This is the cap of an outrunner's rotor: it hangs a steel ring and its magnets round a fixed stator and drives the propeller. With the arm's top face as z = 0, the shaft offers a 6.8 mm collar at z = 11.6 and a 5.53 mm press seat up to z = 14.1. The steel ring, 19 mm outside and 17.4 mm inside, runs from z = 4 to 12.3. Twelve magnets, 3.4 mm wide, are bonded inside it at equal spacing, their tops at z = 11.3. The stator is 15 mm across, its top also at z = 11.3. The windings reach z = 12.2 between radii of 4.8 and 6.7 mm and need cooling air. The propeller's hub sits on top at z = 14.8. It carries 0.05 N m at up to 33,000 rpm, and 4,000 are made a year.

Ring and magnets must run true, so the surfaces that locate them are turned about the same axis as the bore. A 17.36 mm spigot enters the steel ring with 0.02 mm a side for adhesive, and a 19 mm flange stops on its end. Aluminium 7075 keeps the rotor light, and the magnets' flux stays in the steel.

The spigot ends in a comb: twelve slots, 3.45 mm wide and 1.5 mm deep, are milled into it. Each takes the top of one magnet, so the spacing needs no separate jig.

The roof's underside is at z = 12.7, 0.5 mm above the windings. Six curved openings in it let air through and leave six spokes. The 5.5 mm bore is pressed on the shaft with 0.03 mm of interference, but over only 2.2 mm of length. That is short for squareness, so the hub's end also seats on the collar. The propeller rests on a flat 10 mm face.

The model, in CadQuery:

```python
"""Bell."""

import math

import cadquery as cq

STATOR_Z = 4.3
STATOR_H = 7
POLES = 12
MAGNET_W = 3.4
BOND = 0.02
RING_D, RING_BORE, RING_Z, RING_H = 19, 17.4, 4, 8.3
SPIGOT_Z, BELL_Z, RIM_TOP, CROWN_D, CROWN_Z, SEAT_D, SEAT_Z = STATOR_Z + STATOR_H, RING_Z + RING_H, 13.4, 11, 14.3, 10, 14.8
SPIGOT_D, BELL_ROOM_D, BELL_ROOF, HUB_D, HUB_Z, HUB_BORE = RING_BORE - 2 * BOND, 15.8, 12.7, 8.4, 11.6, 5.5
MAGNET_SLOT, COMB_Z = MAGNET_W + 0.05, SPIGOT_Z - 1.5                     # the spigot ends in a comb whose teeth space the magnets
VENT_COUNT, VENT_R, VENT_W, VENT_ARC = 6, 6.7, 2.2, 26
LEAD_IN = 0.3


def turned(profile):
    """A round piece from its half section (radius, height)."""
    return cq.Workplane("XZ").polyline(profile).close().revolve(360, (0, 0), (0, 1))


def kidney(radius, arc, width, middle=0):
    def at(r, angle):
        a = math.radians(middle + angle)
        return r * math.cos(a), r * math.sin(a)

    inner, outer = radius - width / 2, radius + width / 2
    return (
        cq.Workplane("XY")
        .moveTo(*at(outer, -arc / 2))
        .threePointArc(at(outer, 0), at(outer, arc / 2))
        .tangentArcPoint(at(inner, arc / 2), relative=False)
        .threePointArc(at(inner, 0), at(inner, -arc / 2))
        .tangentArcPoint(at(outer, -arc / 2), relative=False)
        .close()
    )


bell = turned([
    (HUB_BORE / 2 + LEAD_IN, HUB_Z), (HUB_D / 2, HUB_Z), (HUB_D / 2, BELL_ROOF), (BELL_ROOM_D / 2, BELL_ROOF), (BELL_ROOM_D / 2, COMB_Z), (SPIGOT_D / 2 - 0.2, COMB_Z),
    (SPIGOT_D / 2, COMB_Z + 0.2), (SPIGOT_D / 2, BELL_Z), (RING_D / 2, BELL_Z), (RING_D / 2, RIM_TOP - 0.5), (RING_D / 2 - 0.5, RIM_TOP), (CROWN_D / 2, CROWN_Z),
    (SEAT_D / 2, SEAT_Z), (HUB_BORE / 2, SEAT_Z), (HUB_BORE / 2, HUB_Z + LEAD_IN),
])
bell = bell.cut(
    cq.Workplane("XY", origin=(0, 0, SPIGOT_Z))
    .polarArray(BELL_ROOM_D / 2, 0, 360, POLES)
    .rect(2, MAGNET_SLOT)
    .extrude(COMB_Z - SPIGOT_Z)
)
for k in range(VENT_COUNT):
    bell = bell.cut(kidney(VENT_R, VENT_ARC, VENT_W, k * 360 / VENT_COUNT).extrude(SEAT_Z))

result = bell
```
